Design the lower shell that wraps the front of an indoor robot; the same piece, turned round, closes the rear. It fits round a base plate 626 wide whose top is 85.1 above the ground. The plate's end edge lies 423.1 from the robot's middle, but is set back to 421.1 between x ±238, and its corners are cut at 45 degrees by 39.5. The side skirts end 337.75 from the middle, with their outer faces at x ±315.

M4 threads wait behind it, 33 above the ground: at x 0, ±231 and ±241 across the end, and on each flank 350 from the middle. Two lamps show 59.6 x 29.6 faces at x ±191, height 61. Two sounders, 54 x 28, sit behind it at x ±45, height 64, at the front only. Stay at least 20 off the ground and below 90, where laser scanners look out. Boots and mop water will reach it. Yearly need: 200.

One strip of 1.9 mm DC01, laser-cut and bent five times, twice at each corner and once for the lip, follows the base plate round both cut corners, so there is no joint on the corners that get knocked. It runs from 25 to 87 above the ground and leaves a 0.5 mm seam to each side skirt.

Across the end, the top edge is folded in by 12 mm. This lip lies on the base plate, covers its edge and stiffens the longest straight run. It stops at x ±236 with a 2 mm relief at each end, well before the corner cuts start at x ±275, because it can't be folded round them.

The lamps get plain windows. Each sounder gets twelve 3 mm holes in a field of 48 x 23, which stays inside its 54 x 28 body. Seven 4.5 mm holes take the screws. Powder coating covers the cut edges against mop water, but it draws thin on a sharp edge. The edges are drawn square, and must be brushed round by 0.3 mm before the strip is bent.

The model, in OpenSCAD:

```openscad
// End skirt.

$fn = 96;

SHEET = 1.9;
BEND_R = 2;  // inside radius
CLEAR_4 = 4.5;  // clearance hole
SEAM = 0.25;  // half the gap between covers
RELIEF = 2;  // width of a bend relief
HALF_W = 315;
CORNER = 40;
SKIRT_Y = 425;
SKIRT_LOW = 25;
SKIRT_TOP = 87;
SKIRT_SEAM = 338;
SKIRT_FLANGE = 12;  // edge that is bent in
SKIRT_LIP_X = 236;  // half the length of the bent edge
SKIRT_SCREW_Z = 33;
HANGER_X = 236;
HANGER_Y = 355;
HANGER_PITCH = 10;
LAMP_W = 60;
LAMP_H = 30;
LAMP_X = 191;
LAMP_Z = 61;
SOUND_X = 45;
SOUND_Z = 64;
SOUND_HOLE = 3;
SOUND_PITCH = [15, 10];
BASE_TOP = SKIRT_TOP - SHEET;
SIDES = [1, -1];
root = BASE_TOP - BEND_R;
BEND_STEPS = 24;  // facets in each bend
eps = 0.01;

function left(w) = [-w.y, w.x];

// The arcs of radius r at the bends along points; the path is the outside of the sheet.
function bends(points, ways, t, r) = [
    for (k = [1 : len(ways) - 1])
        let (a = ways[k - 1], b = ways[k],
             centre = points[k] + (left(a) + left(b)) * (BEND_R + t) / (1 + a * b),
             turn = acos(a * b))
        for (i = [0 : BEND_STEPS])
            let (angle = turn * i / BEND_STEPS)
            centre + r * (a * sin(angle) - left(a) * cos(angle))
];

// The section of a sheet that is bent along points, with the metal to their left.
// Every bend turns left.
module bent(points, t) {
    last = len(points) - 1;
    ways = [for (k = [0 : last - 1]) (points[k + 1] - points[k]) / norm(points[k + 1] - points[k])];
    outer = bends(points, ways, t, BEND_R + t);
    inner = bends(points, ways, t, BEND_R);
    polygon([
        points[0],
        each outer,
        points[last],
        points[last] + left(ways[last - 1]) * t,
        each [for (i = [len(inner) - 1 : -1 : 0]) inner[i]],
        points[0] + left(ways[0]) * t
    ]);
}

// The plan of a cover that wraps round the front, from its left end to its right.
function nose(y_face, y_ends) = [
    [-HALF_W, -y_ends],
    [-HALF_W, CORNER - y_face],
    [CORNER - HALF_W, -y_face],
    [HALF_W - CORNER, -y_face],
    [HALF_W, CORNER - y_face],
    [HALF_W, -y_ends]
];

// A place on the front face, with z pointing out of it and y up.
module on_front(x, z) {
    translate([x, -SKIRT_Y, z]) rotate([90, 0, 0]) children();
}

// A place on the side face at s * HALF_W, with z pointing out of it and y up.
module on_side(s, y, z) {
    translate([s * HALF_W, y, z]) rotate([90, 0, s * 90]) children();
}

// A hole from the face down into the piece.
module hole(d, depth = 16) {
    translate([0, 0, -depth]) cylinder(d = d, h = depth + eps);
}

module wall() {
    difference() {
        translate([0, 0, SKIRT_LOW])
            linear_extrude(SKIRT_TOP - SKIRT_LOW)
                bent(nose(SKIRT_Y, SKIRT_SEAM + SEAM), SHEET);
        translate([-SKIRT_LIP_X - RELIEF, -SKIRT_Y - eps, root - 1])
            cube([2 * (SKIRT_LIP_X + RELIEF), SHEET + 2 * eps, SKIRT_TOP - root + 1 + eps]);
    }
}

module lip() {
    rotate([90, 0, 90])
        linear_extrude(2 * SKIRT_LIP_X, center = true)
            bent([[SKIRT_FLANGE - SKIRT_Y, SKIRT_TOP], [-SKIRT_Y, SKIRT_TOP], [-SKIRT_Y, root - 2]], SHEET);
}

module lamp_windows() {
    for (s = SIDES)
        on_front(s * LAMP_X, LAMP_Z)
            translate([0, 0, -SHEET]) cube([LAMP_W, LAMP_H, 8], center = true);
}

module sounder_holes() {
    for (s = SIDES, i = [-1.5 : 1.5], j = [-1 : 1])
        on_front(s * SOUND_X + i * SOUND_PITCH.x, SOUND_Z + j * SOUND_PITCH.y)
            hole(SOUND_HOLE);
}

module screw_holes() {
    on_front(0, SKIRT_SCREW_Z) hole(CLEAR_4);
    for (s = SIDES) {
        for (k = SIDES)
            on_front(s * HANGER_X + k * HANGER_PITCH / 2, SKIRT_SCREW_Z) hole(CLEAR_4);
        on_side(s, HANGER_PITCH / 2 - HANGER_Y, SKIRT_SCREW_Z) hole(CLEAR_4);
    }
}

difference() {
    union() {
        wall();
        lip();
    }
    lamp_windows();
    sounder_holes();
    screw_holes();
}
```
